Where the lead to a toy robot's arm leaves the trunk, it is bent every way as the shoulder turns. This part guides and holds it there.
- The trunk's wall is 1.8 mm thick and slightly curved. Its slot is open at the rim, 6.6 mm wide there and 6.5 mm deep; the sides close in by 3° each, and the bottom corners have 2 mm radii.
- A second shell closes the slot flush with the rim.
- Lead: flat, 3.4 × 1.1 mm, upright along the rim, centred 3.8 mm deep in the slot. Its plug goes on afterwards.
- It must not bend tighter than 3.3 mm outside the trunk.
- Pull on the lead must not reach the plug inside.
- The arm passes 5 mm outside the wall's middle.
- 40,000 a year, fitted by hand without tools.

Holding a lead, filling a slot and bending with the lead all ask for a soft part, so it is injection moulded in TPE.

A groove 2.4 mm wide straddles the wall, with room for its curve, and lips 1.1 mm high stop the part from pulling through. The body is 0.1 mm larger than the slot all round, so it stays put by itself during assembly. It also stands 0.2 mm above the rim, and the second shell presses it home.

The lead's way is a closed hole of 3.2 × 0.9 mm, 0.2 mm under the lead's size both ways, which grips it. A closed hole can't be sprung open by a tug, and the lead can be threaded because its plug comes later.

Outside, the hole opens into a bell mouth of 3.3 mm radius, the tightest bend allowed. The mouth ends 2.5 mm from the wall's middle, clear of the arm. A side slide forms hole and bell.

CAD program (FreeCAD, mm):

```python
"""Grommet. It is threaded on an arm's lead before the plug and grips it; x points out of the trunk. It sticks in the front shell's slot by
itself, the rear shell's rim presses it home, and the lead bends over its soft bell mouth."""

import math
import FreeCAD as App
import Part
from FreeCAD import Vector

SHUT_OFF = 3  # the lean of a notch's edges, along which cavity and core shut on each other
LEAD, LEAD_W = 1.1, 3.4  # three AWG 24 wires side by side
BEND = 3 * LEAD
PINCH = 0.9  # the gap that a lead is clamped in, so that no pull reaches its plug
ARM_PORT_DEEP = 3.8
ARM_SLOT, ARM_SLOT_R = (6.6, 6.5), 2  # its grommet's slot in the rim
GROMMET_GROOVE, GROMMET_LIP, GROMMET_SQUEEZE = 2.4, 1.1, 0.2
GROMMET_IN, GROMMET_OUT, BELL = -4.4, 2.5, 3.1  # its ends, from the wall's middle, and the length of its bell mouth


def shut_off(height):
    """How far the edge of a notch leans over this height."""
    return height * math.tan(math.radians(SHUT_OFF))


def arm_slot(x, length, grow=0, low=-1):
    """A solid along x from x that fills the slot that a grommet sits in, open at the rim."""
    half, deep, slope = ARM_SLOT[0] / 2 + grow, ARM_SLOT[1] + grow, shut_off(1)
    flank = [(half - low * slope, low), (half - deep * slope, deep)]
    corners = [Vector(x, y, z) for y, z in flank + [(-y, z) for y, z in reversed(flank)]]
    solid = Part.Face(Part.makePolygon(corners + corners[:1])).extrude(Vector(length, 0, 0))
    edges = [e for e in solid.Edges if e.CenterOfMass.z > deep - 0.01 and abs(e.CenterOfMass.y) > 1]
    return solid.makeFillet(ARM_SLOT_R, edges)


def lead_slot(x, flare=0):
    """A wire across x around the lead, wider by flare."""
    half, r = (LEAD_W - GROMMET_SQUEEZE - PINCH) / 2, (PINCH + flare) / 2
    low, high = ARM_PORT_DEEP - r, ARM_PORT_DEEP + r
    a, b = Vector(x, -half, low), Vector(x, half, low)
    c, d = Vector(x, half, high), Vector(x, -half, high)
    return Part.Wire([
        Part.LineSegment(a, b).toShape(),
        Part.Arc(b, Vector(x, half + r, ARM_PORT_DEEP), c).toShape(),
        Part.LineSegment(c, d).toShape(),
        Part.Arc(d, Vector(x, -half - r, ARM_PORT_DEEP), a).toShape(),
    ])


throat, grow = GROMMET_OUT - BELL, GROMMET_SQUEEZE / 2
grommet = arm_slot(-GROMMET_GROOVE / 2, GROMMET_GROOVE, grow, -GROMMET_SQUEEZE)
for end in (GROMMET_IN, GROMMET_OUT):
    x = math.copysign(GROMMET_GROOVE / 2, end)
    grommet = grommet.fuse(arm_slot(x, end - x, grow + GROMMET_LIP, -GROMMET_SQUEEZE))
grommet = grommet.removeSplitter()

grommet = grommet.cut(Part.Face(lead_slot(GROMMET_IN)).extrude(Vector(throat - GROMMET_IN, 0, 0)))
sections = []
for k in range(5):
    angle = math.asin(BELL / BEND) * k / 4
    flare = 2 * BEND * (1 - math.cos(angle))
    sections.append(lead_slot(throat + BEND * math.sin(angle), flare))
grommet = grommet.cut(Part.makeLoft(sections, True, True))

result = grommet.removeSplitter()
Part.show(result)
```
